A felt gear oils each of a gantry's two long racks, and this part carries its axle on the back of the drive pinion's housing. The housing's back is a flat face, 110 mm long in the direction of the pinion shaft. On the line where the felt gear's axis must run it has two M6 threads, 17 mm deep, 20 mm either side of the middle. The axle is parallel to the shaft, screws in with 14 mm of M10 thread, and seats level with the housing's outboard end. It may stand 10 to 20 mm off the housing's back. Left and right housings face opposite ways. The felt only rubs lightly, in oil. It must be possible to change it without touching the drive pinion's setting. Forty are needed a year.

With so little load, a plain bar does the job: 25 mm square aluminium, sawn to the housing's 110 mm so that the axle's seat is flush with the outboard end.

The M10 hole is tapped into one end, in the middle of the section. That puts the axle 12.5 mm off the housing and leaves 7.5 mm of metal round the thread. It is threaded 18 mm deep for the axle's 14 mm. The two 6.6 mm screw holes go straight through the bar, and the end hole's drill point stops more than 6 mm short of the nearer one.

Because the bar is symmetrical about its length, turning it end for end suits the other housing. Two M6 × 40 screws release it with its felt gear, and the housing stays where it was set. It is powder-coated.

The model, in FreeCAD:

```python
"""X felt holder. Lies on the housing's back with z = 0, and comes off with the felt pinion at its +x end; the mesh stays as it is set."""

import math
import FreeCAD as App
import Part
from FreeCAD import Vector

PITCH = {3: 0.5, 4: 0.7, 5: 0.8, 6: 1, 8: 1.25, 10: 1.5, 12: 1.75, 16: 2}  # ISO 261 coarse threads
CORE = {3: 2.5, 4: 3.3, 5: 4.2, 6: 5, 8: 6.8, 10: 8.5, 12: 10.2, 16: 14}  # tap drills
CLEAR = {3: 3.4, 4: 4.5, 5: 5.5, 6: 6.6, 8: 9, 10: 11, 12: 13.5, 16: 17.5}  # ISO 273 medium


def pair(a, x=0, y=0):
    return [(x - a, y), (x + a, y)]


HOUSING_L = 110
FELT_BAR = 25
FELT_BAR_SCREWS = pair(20)
X, Z = Vector(1, 0, 0), Vector(0, 0, 1)


def holes(points, d, depth, into):
    return [Part.makeCylinder(d / 2, depth, p, into) for p in points]


def blind(points, d, depth, into):
    """Drilled holes that end in the drill's point."""
    tip = d / 2 / math.tan(math.radians(59))
    return holes(points, d, depth, into) + [
        Part.makeCone(d / 2, 0, tip, p + into * depth, into) for p in points
    ]


def tapped(points, d, depth, into):
    """Blind threads, drilled three pitches deeper."""
    return blind(points, CORE[d], depth + 3 * PITCH[d], into) + holes(points, d, depth, into)


part = Part.makeBox(HOUSING_L, FELT_BAR, FELT_BAR, Vector(-HOUSING_L / 2, -FELT_BAR / 2, 0))
cuts = holes([Vector(x, y, 0) for x, y in FELT_BAR_SCREWS], CLEAR[6], FELT_BAR, Z)
cuts += tapped([Vector(HOUSING_L / 2, 0, FELT_BAR / 2)], 10, 18, -X)
for tool in cuts:
    part = part.cut(tool)

result = part.removeSplitter()
Part.show(result)
```
